A load sensor sits between a lower plate and a specimen plate. Around it a rubber bellows must end on a ring that can turn, without any of its pull reaching the sensor. Your part carries that ring from the lower plate.

Datum is the lower plate's 88 mm step, z up. Above it the plate has a spigot of 81.9 mm, 5 mm high. The sensor's foot is 80 mm across up to z = 13, and its screw heads reach 38.3 mm radius up to z = 18.

The bronze ring has an 80.1 mm bore, is 11 mm high and sits at z = 23. In its bore is an 80 × 2 O-ring, squeezed 0.25 mm. It turns 40 degrees each way and must come off for service.

The specimen plate's underside is at z = 42. Its skirt, 82 mm inside, hangs down to z = 37.5. Touch neither. Salt fluid drips here. 15 a year.

Salt fluid and a sliding O-ring call for stainless. The tube is of 316L. 303 turns better, but its sulphides make it pit in salt fluid, first at the O-ring and in the snap ring's groove. 316L has few sulphides, and molybdenum against pitting; it turns more slowly, which matters little at 15 a year. The load is only the bellows' pull and the ring's friction, so the walls can be thin.

The lower part is 88 mm outside and 82 inside, bonded over the spigot with 0.08 mm for the adhesive. It stays wide up to z = 21, above the sensor's screw heads. There it steps in to a journal of 80 mm with a 2 mm wall. The step's upper face, at z = 23, carries the ring.

A snap ring holds the ring down with 0.3 mm of play: 0.1 mm below the groove, and 0.2 mm that the 2 mm snap ring can rise in its 2.2 mm groove. Its groove has a floor of 78.6 mm.

The O-ring has to pass both the tube's end and that groove. Each has an 18 degree lead-in, rounded where it meets the journal, starting at 78.4 and 79.2 mm. Both are smaller than the squeezed O-ring's 79.5 mm, so no edge cuts it on the way down. On the way up it meets the groove's upper edge, which is left square at 80 mm to bear the snap ring, and can be cut there. Fit a new O-ring each time the ring has been off.

The tube ends at z = 41 and stays 1 mm from the plate above and from its skirt.

The model, in CadQuery:

```python
"""Isolation tube, of stainless steel 316L."""

import math
import cadquery as cq

TABLE_TOP = 1100
SWIVEL_CLIP_FLOOR, SWIVEL_CLIP_GROOVE = 78.6, 2.2
GUIDE_Z, GUIDE_T, SENSOR_PLATE_T = 1107, 18, 10
STAGE_D, TUBE_SEAT_D, TUBE_SEAT_H, ISOLATION_H = 88, 82, 5, 41
SWIVEL_D = 80
SWIVEL_H = 11
SWIVEL_PLAY = 0.1
SWIVEL_WALL = 2
SEAL_LEAD_ANGLE, TUBE_LEAD_L, GROOVE_LEAD_L, SEAL_LEAD_R = 18, 2.5, 1.2, 2  # lead-ins for the swivel's O-ring, ISO 3601-2
CELL_Z = GUIDE_Z + GUIDE_T + SENSOR_PLATE_T
BELLOWS_H = 64
LEAD_IN = 0.5

SWIVEL_Z = TABLE_TOP + BELLOWS_H - SWIVEL_H


def snap_groove(d, floor, width, top):
    """Corners of a snap ring's groove, from above."""
    return [(d, top), (floor, top), (floor, top - width), (d, top - width)]


TUBE_Z = CELL_Z - TUBE_SEAT_H
SWIVEL_CLIP_Z = SWIVEL_Z + SWIVEL_H + SWIVEL_PLAY


def seal_lead(top, length):
    """Corners of a cone that opens the O-ring onto the swivel's journal, from above."""
    return [(SWIVEL_D - 2 * length * math.tan(math.radians(SEAL_LEAD_ANGLE)), top), (SWIVEL_D, top - length)]


TUBE_LEAD = seal_lead(ISOLATION_H, TUBE_LEAD_L)
GROOVE_LEAD = seal_lead(SWIVEL_CLIP_Z - TUBE_Z, GROOVE_LEAD_L)  # the O-ring passes the snap ring's groove, whose lower flank bears nothing

bore, shoulder = SWIVEL_D - 2 * SWIVEL_WALL, SWIVEL_Z - TUBE_Z
groove = snap_groove(SWIVEL_D, SWIVEL_CLIP_FLOOR, SWIVEL_CLIP_GROOVE, SWIVEL_CLIP_Z + SWIVEL_CLIP_GROOVE - TUBE_Z)[:-1]

# corners are (diameter, z)
corners = [
    (bore, ISOLATION_H),
    *TUBE_LEAD,
    *groove,
    *GROOVE_LEAD,
    (SWIVEL_D, shoulder),
    (STAGE_D - 2 * LEAD_IN, shoulder),
    (STAGE_D, shoulder - LEAD_IN),
    (STAGE_D, 0),
    (TUBE_SEAT_D + 2 * LEAD_IN, 0),
    (TUBE_SEAT_D, LEAD_IN),
    (TUBE_SEAT_D, shoulder - SWIVEL_WALL),
    (bore, shoulder - SWIVEL_WALL),
]
lead_ends = [TUBE_LEAD[-1][1], GROOVE_LEAD[-1][1]]

tube = (
    cq.Workplane("XZ")
    .polyline([(d / 2, z) for d, z in corners])
    .close()
    .revolve(360, (0, 0, 0), (0, 1, 0))
    .edges("%CIRCLE")
    .filter(lambda e: any(abs(e.Center().z - z) < 1e-3 for z in lead_ends))
    .fillet(SEAL_LEAD_R)
)

result = tube
```
